A robot's turning frame needs a last mechanical stop that still lets it make a whole turn, so the stop rocks 18° to either side of upright on a hardened 16 mm dowel. A 6.8 mm hole for a pull thread runs into the dowel from one end, to just inside the stop. It stands in a pocket 32 mm wide along the dowel, with its floor 25 mm below the dowel's centre. When it leans, a flank of the pocket supports it up to 55 mm from that centre, then curves away on a 20 mm radius. In an overrun the frame's lug strikes it 129 mm from the centre, and it has to absorb 3.5 kJ by bending no more than 40°. Other parts pass 180 mm above the dowel. It lives among coolant and chips, is replaced after a hit, and 1,000 are needed a year.

The pin is meant to yield, so its section follows from the energy. A 30 mm square bar has a plastic modulus of 30³/4 = 6,750 mm³. At about 790 MPa it yields at 5.3 kN m, which is 72 kN on the 74 mm between flank and lug. Bending 38° then takes up 3.5 kJ.

Quenched and tempered 42CrMo4 bar of this thickness has about this strength as bought, and at least 750 MPa, so the pin is only sawn and cross-drilled. The hole is 16.2 mm, free to rock on the dowel. It sits where the bending moment is nearly zero, so it does not weaken the pin. The dowel takes 72 × 74/55 = 97 kN in double shear, about 241 MPa on its full section and 294 MPa where the pull thread's hole crosses a shear plane. Hardened, it bears that.

The bar runs 165 mm up from the hole, well past the strike point. The tail is 18 mm long. Its corners swing on a 23.4 mm radius and clear the floor by 1.6 mm. It stays uncoated; grease keeps off rust.

The part in FreeCAD (millimetres):

```python
"""Stop pin."""

import FreeCAD as App
import Part
from FreeCAD import Vector

FRONT = Vector(1, 0, 0)

STOP_BAR = 30
STOP_TAIL = 18
STOP_LENGTH = 165
STOP_PIN_HOLE = 16.2

pin = Part.makeBox(STOP_BAR, STOP_BAR, STOP_TAIL + STOP_LENGTH, Vector(-STOP_BAR / 2, -STOP_BAR / 2, -STOP_TAIL))
pin = pin.cut(Part.makeCylinder(STOP_PIN_HOLE / 2, STOP_BAR + 2, Vector(-STOP_BAR / 2 - 1, 0, 0), FRONT))

result = pin
Part.show(result)
```
